A screw jack stands on a steel box beam and carries a quarter of a lifted gantry on a hanging screw. This part gives the jack its seat on the beam.

Datum: the screw's axis at the beam's top; u across the beam, v along it.
- Beam: 280 x 280 x 8 mm, outer corner radius 20, with a 70 mm hole for the screw.
- Jack foot: 236 (u) x 300 (v), with screw holes for M16 at u = -15 and 95, v = ±125. The screws reach 20 mm below it.
- The foot's underside lies 25 mm above the beam, level with the gearboxes that drive it.
- The 60 mm screw turns freely through the middle.
- Load: 37.5 kN down and 160 N m about the axis.
- Dry hall, four a year.

An 8 mm beam wall is too thin for M16 threads, so the pad supplies them. 25 mm of S355 plate also sets the jack to the gearboxes' height. The blank is laser cut, then drilled and tapped, and welded to the beam.

At 244 x 320 mm it stands out 4 mm beyond the foot across the beam and 10 mm along it. The 70 mm bore matches the beam's and leaves 5 mm round the screw. The threads go right through, and 20 mm of engagement is 1.25 diameters.

Its long edges end 14 mm short of the webs' centre lines. There the beam's wall works alone: 18,750 x 14 / (320 x 8² / 6) = 77 N/mm², which S355 carries easily.

The part in CadQuery (millimetres):

```python
"""Jack pad."""

import cadquery as cq

BOTH = (-1, 1)


def grid(a, b):
    """The four corners of an a x b rectangle."""
    return [(i * a / 2, j * b / 2) for i in BOTH for j in BOTH]


SCREW_D = 60
DECK_T = 25
JACK_BOLTS = [(u + 40, v) for u, v in grid(110, 250)]

piece = (
    cq.Workplane("XY")
    .box(244, 320, DECK_T, centered=(True, True, False))
    .edges("|Z")
    .fillet(10)
    .faces(">Z")
    .workplane(origin=(0, 0, 0))
    .hole(SCREW_D + 10)
    .pushPoints(JACK_BOLTS)
    .hole(16)
)

result = piece
```
